Top half of a toy quadcopter's body, 100,000 a year. Datum: body centre, seam plane; arms on the diagonals.

The lower half's rim lies 32.5 mm out at the waists, is 19 mm wide at each arm's neck and ends in 17 mm radius pods round rotor axes at 101.8 mm. Its locating tabs stand along the arms and at the left and right waists; a quarter-turn error must show.

Along each arm:
- 1.4 x 5 mm tapping screws from below at 40, 78.3 and 117.1 mm. The first meets a 3.4 mm recess 4 mm up; the others clamp lugs level with the seam.
- Lens flange at 66 mm, 4 mm below the seam, to be held down.
- 7 mm motor at 88 mm, top 13 mm up, losing 1.1 W.
- At the rotor axis, a 7.2 mm tube 10.5 mm high, with a 5.2 mm hub turning above.
- Guard seat 6.8 mm up: 2 mm pegs 3 mm outward and 11.2 mm either side, screw 11.7 mm outward.

Show the propeller type by dots: one on the front right and rear left arms, whose propellers turn anticlockwise, two on the others.

One skin has to cover four drives and hold them down, so it is an injection-moulded ABS shell, 0.9 mm thick, with its tall bosses drafted 0.7° to leave the mould.

The crown stands 13.5 mm high and falls to 6.5 mm at the pods. A pear-shaped hump, 16 mm high at the motor's axis and about 16.7 mm at its highest, covers each motor, with four slots of 3.2 x 1.3 mm to let its heat out. Inside, a pin ends 0.3 mm above the motor so that it can rise no more than that. A collar steadies the tube with under 0.1 mm a side, and the 6.6 mm hole leaves 0.7 mm round the hub's foot.

Two thin fingers reach down to each lens flange. One oval boss in the pod's nose takes both the last shell screw from below and the guard's screw from above. The guard's peg sockets are tied to the wall by ribs.

Tabs stand at the front and rear waists only; turned a quarter, they land on the lower half's tabs. A raised ring on each arm carries the dots.

The part in CadQuery (millimetres):

```python
"""Upper shell."""

import math
import cadquery as cq

ROTOR_PITCH = 144
ROTOR_R = ROTOR_PITCH / math.sqrt(2)
ARMS = (315, 225, 135, 45)  # front left, front right, rear right, rear left
WALL = 0.9
RIB = 0.9
BLEND = WALL / 2
PLAY = 0.15  # on each side, between moulded pieces that locate each other
DRAFT_ANGLE = 0.7
DRAFT = math.tan(math.radians(DRAFT_ANGLE))
LEAN = 0.03  # draft of the skin at the seam, as a share of its half width
POD_R = 17
OUTLINE = [(23, 23, 0, 2.4), (30, 18, 8, 2.5), (40, 14.4, 28, 2.7), (50, 12.2, 46, 2.8), (60, 10.6, 59.5, 2.9),
           (71, 9.5, 71, 3), (81, 10.7, 81, 3.4), (91, 14.8, 91, 4.4), (ROTOR_R, POD_R, ROTOR_R, 5)]
CROWN = [13.5, 13.3, 12.8, 12, 11, 10, 9, 8.2, 7.6, 7.1, 6.7, 6.5, 6.5]  # at even steps from the centre to the rotor axis
DECK = CROWN[-1]
CROWN_SPREAD = 8  # the first sections fan out over the crown, so that the arms meet without a crease
HUMP = [(3.5, 4.9), (2.3, 5.9), (1.2, 7.1), (0.5, 8.6), (0.1, 10.2), (-0.2, 12), (-0.6, 13.6), (-1.4, 15), (-2.6, 15.8), (-4, 16)]
HUMP_MOTOR_R, HUMP_SHAFT_R, HUMP_FALL, HUMP_BLEND = 7, 6, 0.7, 1
SHAFT_HOLE = 6.6
VENT_L, VENT_W, VENT_R = 3.2, 1.3, 4.4
TAB_H, TAB_RIB_L = 1.4, WALL + 1.9
WAIST = math.hypot(*OUTLINE[0][:2])
MARK_X, MARK_D, MARK_W, MARK_H = 74, 6.5, 0.8, 0.25  # a raised ring on each arm
PIP_D, PIP_PITCH = 1.2, 2  # one pip in the ring for an anticlockwise propeller, two for a clockwise one
PILOT = 1.1
BOSS_D = 3.2
ARM_SCREW = (40, 0, 4)  # where the two shells' bosses meet
LUG_IN, LUG_OUT, LUG_T = -23.5, 15.3, 0.9  # a screw at each end of a pod clamps a lug of the carrier between the shells
POD_SCREWS = [(ROTOR_R + x, 0, -LUG_T) for x in (LUG_IN, LUG_OUT)]
SHELL_SCREWS = [ARM_SCREW, *POD_SCREWS]
PILOT_DEPTH = 5.2
POD_PILOT_DEPTHS = (6, 3.5)
MODULE = 0.4
PINION_TEETH = 9
GEAR_TEETH = 60
GEAR_CENTRES = MODULE * (PINION_TEETH + GEAR_TEETH) / 2
MOTOR_L = 20
MOTOR_Z = -7
TUBE_TOP = 10.5
TUBE_D = 7.2
GUARD_Z = DECK + 0.3
GUARD_SCREW_X = 11.7
GUARD_PEGS, GUARD_PEG_D, GUARD_PEG_L = [(3, 11.2), (3, -11.2)], 2, 3
PEG_SOCKET_TIP, PEG_SOCKET_ROOT = 1.8, 8
LAMP_X = 66
LENS_L = 11
LENS_SEAT = -5
LENS_FLANGE = 1


def placed(features, places):
    """Copies of the features, one at each place."""
    body = cq.Compound.makeCompound(features.vals())
    return places.eachpoint(lambda place: body.moved(place))


def pin(d, z0, z1, *places):
    """A plain round pin or hole along z."""
    return cq.Workplane(origin=(0, 0, z0)).pushPoints(places).circle(d / 2).extrude(z1 - z0)


def cone(d0, z0, d1, z1, *places):
    """A cone along z, d0 across at z0 and d1 at z1."""
    low, high = (d0, d1) if z0 < z1 else (d1, d0)
    body = cq.Solid.makeCone(low / 2, high / 2, abs(z1 - z0), cq.Vector(0, 0, min(z0, z1)), cq.Vector(0, 0, 1))
    return placed(cq.Workplane(obj=body), cq.Workplane().pushPoints(places))


def boss(d, tip, root, *places):
    """A drafted boss or cored hole, d across at its tip."""
    return cone(d, tip, d + 2 * DRAFT * abs(root - tip), root, *places)


def oval(length, width, tip, root):
    """A drafted oval along x."""
    grow = 2 * DRAFT * abs(root - tip)
    return (
        cq.Workplane(origin=(0, 0, root))
        .slot2D(length + grow, width + grow)
        .extrude(tip - root, taper=DRAFT_ANGLE)
    )


def blend_in(part, features, radius=BLEND):
    """Adds humps, bosses or ribs to a part, and rounds their roots."""
    old_edges = [(edge, edge.BoundingBox()) for edge in part.edges().vals() + features.edges().vals()]

    def on_old_edge(point):
        spot = cq.Vertex.makeVertex(point.x, point.y, point.z)
        return any(
            box.xmin - 0.01 < point.x < box.xmax + 0.01
            and box.ymin - 0.01 < point.y < box.ymax + 0.01
            and box.zmin - 0.01 < point.z < box.zmax + 0.01
            and edge.distance(spot) < 0.001
            for edge, box in old_edges
        )

    def is_root(edge):
        return not any(on_old_edge(edge.positionAt(t)) for t in (0.3, 0.6))

    return part.union(features).edges().filter(is_root).fillet(radius)


def fair(values, first=0.0, last=0.0):
    """A smooth curve through values at even steps, with the given slopes at its ends."""
    slopes = [first, *[0.0] * (len(values) - 2), last]
    for _ in range(30):
        for i in range(1, len(values) - 1):
            slopes[i] = (3 * (values[i + 1] - values[i - 1]) - slopes[i - 1] - slopes[i + 1]) / 4

    def at(step):
        i = min(max(int(step), 0), len(values) - 2)
        t = step - i
        return ((1 + 2 * t) * values[i] + t * slopes[i]) * (1 - t) ** 2 + ((3 - 2 * t) * values[i + 1] + (t - 1) * slopes[i + 1]) * t * t
    return at


rim_x, rim_y, ridge_x, fullness = (fair(column, *ends) for column, ends in zip(zip(*OUTLINE), ((6, 11), (-6, 0), (0, 11), (0, 0))))
ridge_z = fair(CROWN)


def skin_point(station, across):
    """A point of the skin: station counts along OUTLINE, across runs from the ridge (0) to the rim (1)."""
    n, a, b = fullness(station), math.sin(across * math.pi / 2), math.cos(across * math.pi / 2)
    k = (abs(a) ** n + abs(b) ** n) ** (-1 / n)
    out = a * k * (1 - LEAN * b * k)
    start = ridge_x(station) + CROWN_SPREAD * station * math.exp(-station ** 2) * (1 - out) ** 5
    x, y = start + (rim_x(station) - start) * out, rim_y(station) * out
    return cq.Vector(x, y, b * k * ridge_z(min(math.hypot(x, y) / ROTOR_R, 1) * (len(CROWN) - 1)))


def under_skin(station, across, depth):
    """The point that lies depth under the skin; at the edges it stays in the planes of symmetry and of the seam."""
    along = skin_point(station + 0.001, across) - skin_point(station - 0.001, across)
    over = skin_point(station, across + 0.001) - skin_point(station, across - 0.001)
    x, y, z = (skin_point(station, across) - along.cross(over).normalized() * depth).toTuple()
    if station == 0:
        x = y = (x + y) / 2 if across else 0
    return cq.Vector(ROTOR_R if station == len(OUTLINE) - 1 else x, y if across else 0, z if across < 1 else 0)


def skin(depth=0.0):
    """The solid X above the seam, depth under its outer skin: a lofted flank and a round pod end, mirrored and patterned."""
    sections, count = [], 12
    for station in (i / 3 for i in range(3 * len(OUTLINE) - 2)):
        points = [under_skin(station, k / count, depth) for k in range(count + 1)]
        ways = [(skin_point(station, t + 0.001) - skin_point(station, t - 0.001)).normalized() * (b - a).Length
                for t, a, b in ((0, *points[:2]), (1, *points[-2:]))]
        edge = cq.Edge.makeSpline(points, tangents=ways, parameters=list(range(count + 1)), scale=False)
        sections.append(cq.Wire.assembleEdges([edge]))
    flank = cq.Workplane(obj=cq.Solid.makeLoft(sections)).faces("%BSPLINE").val()

    # half the pod's section, turned about the rotor axis
    last_section = max(flank.Edges(), key=lambda edge: edge.Center().x)
    centre = cq.Vector(ROTOR_R, 0, 0)
    half = cq.Wire.assembleEdges([
        last_section,
        cq.Edge.makeLine(last_section.endPoint(), centre),
        cq.Edge.makeLine(centre, last_section.startPoint()),
    ])
    pod = cq.Solid.revolve(cq.Face.makeFromWires(half), 180, centre, cq.Vector(ROTOR_R, 0, -1))
    pod_end = cq.Workplane(obj=pod).faces("%REVOLUTION").val()

    faces = [face.rotate(cq.Vector(0, 0, 0), cq.Vector(0, 0, 1), arm)
             for arm in ARMS for face in (flank, flank.mirror("XZ"), pod_end)]
    rim = cq.Wire.assembleEdges(
        [edge for face in faces for edge in face.Edges() if edge.Length() > 1 and abs(edge.Center().z) < 0.001]
    )
    return cq.Solid.makeSolid(cq.Shell.makeShell([*faces, cq.Face.makeFromWires(rim)])).fix()


def hump(depth=0.0):
    """The pear-shaped hump over motor and shaft tube, depth under its skin, about the rotor axis."""
    sections = []
    for i, (flare, z) in enumerate(HUMP):
        before, after = HUMP[max(i - 1, 0)], HUMP[min(i + 1, len(HUMP) - 1)]
        slope = math.atan2(after[1] - before[1], before[0] - after[0])
        flare, fall = flare - depth * math.sin(slope), max(z - DECK, 0) * (1 - HUMP_FALL)
        z -= depth * math.cos(slope)
        plane = cq.Plane(origin=(0, 0, z - fall), xDir=(GEAR_CENTRES, 0, -fall), normal=(fall, 0, GEAR_CENTRES))
        apart, big, small = math.hypot(GEAR_CENTRES, fall), HUMP_MOTOR_R + flare, HUMP_SHAFT_R + flare
        touch = math.acos((big - small) / apart)
        a, b = ((x + r * math.cos(touch), r * math.sin(touch)) for x, r in ((-apart, big), (0, small)))
        sections.append(
            cq.Workplane(plane)
            .moveTo(*a)
            .threePointArc((-apart - big, 0), (a[0], -a[1]))
            .lineTo(b[0], -b[1])
            .threePointArc((small, 0), b)
            .close()
            .val()
        )
    return cq.Workplane(obj=cq.Solid.makeLoft(sections))


def shell_body(depth=0.0):
    """All that the shell encloses, depth under its skin, with the humps."""
    humps = placed(hump(depth), cq.Workplane().polarArray(ROTOR_R, 45, 360, 4))
    return blend_in(cq.Workplane(obj=skin(depth)), humps, HUMP_BLEND + depth)


def shell_inside():
    """The room for bosses and ribs: from the middle of a shell's wall to well past the seam."""
    return shell_body(WALL / 2).union(cq.Workplane(origin=(0, 0, -20)).box(260, 260, 40))


def clipped(features, room):
    """One arm's bosses and ribs, ending in the middle of the shell's wall."""
    return features.intersect(room.rotate((0, 0, 0), (0, 0, 1), -45))


def peg_socket():
    """A socket for one of the guard's pegs, tied to the wall by a rib along x."""
    r, half = GUARD_PEG_D / 2 + RIB + 0.1, (RIB + 0.1) / 2
    # the corners between socket and rib are rounded with radius RIB
    x = math.sqrt((r + RIB) ** 2 - (half + RIB) ** 2)
    touch_x, touch_y = x * r / (r + RIB), (half + RIB) * r / (r + RIB)
    return (
        cq.Workplane(origin=(0, 0, PEG_SOCKET_ROOT))
        .moveTo(6, -half)
        .lineTo(x, -half)
        .tangentArcPoint((touch_x, -touch_y), relative=False)
        .threePointArc((-r, 0), (touch_x, touch_y))
        .tangentArcPoint((x, half), relative=False)
        .lineTo(6, half)
        .close()
        .extrude(PEG_SOCKET_TIP - PEG_SOCKET_ROOT, taper=DRAFT_ANGLE)
    )


def upper_bosses():
    """What stands inside one arm of the upper shell."""
    arm = cq.Workplane()
    for x, y, z in SHELL_SCREWS[:-1]:
        arm = arm.union(boss(BOSS_D, max(z, 0), 13, cq.Location(cq.Vector(x, y, 0), cq.Vector(0, 0, 1), 90)))
    # fingers that hold the lens down
    arm = arm.union(boss(1.5, LENS_SEAT + LENS_FLANGE, 10, *[(LAMP_X + way * LENS_L / 2, 0) for way in (-1, 1)]))
    # keeps the motor from climbing out of mesh
    arm = arm.union(pin(1.2, MOTOR_Z + MOTOR_L + 0.3, 17, (ROTOR_R - GEAR_CENTRES, 0)))
    # collar for the carrier's tube
    arm = arm.union(boss(2 * HUMP_SHAFT_R - 0.6, TUBE_TOP - 1.5, 15, (ROTOR_R, 0)))
    # one boss in the pod's nose takes the guard's screw and the last shell screw
    nose = oval(2 * (POD_R - GUARD_SCREW_X) + BOSS_D, BOSS_D, 0, 8)
    arm = arm.union(nose.translate((ROTOR_R + POD_R, 0, 0)))
    # for the guard's pegs, each tied to the wall by a rib
    for x, y in GUARD_PEGS:
        socket = peg_socket().rotate((0, 0, 0), (0, 0, 1), math.degrees(math.atan2(y, x)))
        arm = arm.union(socket.translate((ROTOR_R + x, y, 0)))
    return arm


def waist_places():
    """Locating tabs stand at two opposite waists: front and rear in the upper shell, left and right in the lower.
    They meet if the upper shell is laid on a quarter turn out, with its marks on the wrong arms."""
    return cq.Workplane().polarArray(WAIST, 90, 360, 2)


def waist_ribs(room):
    ribs = placed(oval(2 * TAB_RIB_L + 0.4, RIB, 0, 8), waist_places())
    return cq.Workplane().union(ribs).intersect(room)


def waist_tabs():
    tab = cq.Workplane(origin=(-WALL - 1.05, 0, -TAB_H / 2)).box(1.1, RIB, TAB_H)
    return placed(tab, waist_places())


def arm_mark(pips):
    """The ring on an arm, with the pips of the propeller that belongs there."""
    return (
        cq.Workplane(origin=(MARK_X, 0, DECK + 0.2))
        .circle(MARK_D / 2)
        .circle(MARK_D / 2 - MARK_W)
        .extrude(2)
        .rarray(1, PIP_PITCH, 1, pips)
        .circle(PIP_D / 2)
        .extrude(2)
        .intersect(cq.Workplane(obj=skin()).rotate((0, 0, 0), (0, 0, 1), -45).translate((0, 0, MARK_H)))
    )


def upper_openings():
    """Holes of one pod that are open to the outside."""
    return (
        cq.Workplane()
        .union(boss(SHAFT_HOLE, TUBE_TOP + PLAY, 17, (ROTOR_R, 0)))
        .union(pin(PILOT, 0, 9, (ROTOR_R + GUARD_SCREW_X, 0)))
        .union(pin(GUARD_PEG_D + 0.2, GUARD_Z - GUARD_PEG_L - 0.5, 9, *[(ROTOR_R + x, y) for x, y in GUARD_PEGS]))
    )


def hump_vents():
    return (
        cq.Workplane(origin=(ROTOR_R - GEAR_CENTRES, 0, DECK + 2))
        .polarArray(VENT_R, 45, 360, 4)
        .slot2D(VENT_L, VENT_W)
        .extrude(10)
    )


def make_upper_shell():
    # flat seats for a guard
    pads = boss(3.2, GUARD_Z, DECK - 0.9, *[(ROTOR_R + x, y) for x, y in [(GUARD_SCREW_X, 0), *GUARD_PEGS]])

    cored = cq.Workplane()
    for at, depth in [(ARM_SCREW, PILOT_DEPTH), *zip((screw[:2] for screw in POD_SCREWS), POD_PILOT_DEPTHS)]:
        cored = cored.union(pin(PILOT, 0, depth, at)).union(cone(PILOT, 0.3, PILOT + 0.4, 0, at))
    # the collar steadies the tube sideways and stays clear of its end
    cored = (
        cored
        .union(cone(TUBE_D + 0.1, TUBE_TOP + PLAY, TUBE_D + 0.2, TUBE_TOP - 1, (ROTOR_R, 0)))
        .union(cone(TUBE_D + 0.2, TUBE_TOP - 1, TUBE_D + 1.2, TUBE_TOP - 2, (ROTOR_R, 0)))
    )

    room = shell_inside()
    arms = cq.Workplane().polarArray(0, 45, 360, 4)
    shell = shell_body().cut(shell_body(WALL))
    shell = blend_in(shell, placed(clipped(upper_bosses(), room), arms))
    shell = shell.union(placed(pads, arms))
    for holes in (upper_openings(), hump_vents(), cored):
        shell = shell.cut(placed(holes, arms))
    shell = blend_in(shell, waist_ribs(room))
    shell = shell.union(waist_tabs())
    for pips, angle in ((1, ARMS[1]), (2, ARMS[0])):
        shell = shell.union(placed(arm_mark(pips), cq.Workplane().polarArray(0, angle, 360, 2)))
    return shell


result = make_upper_shell()
```
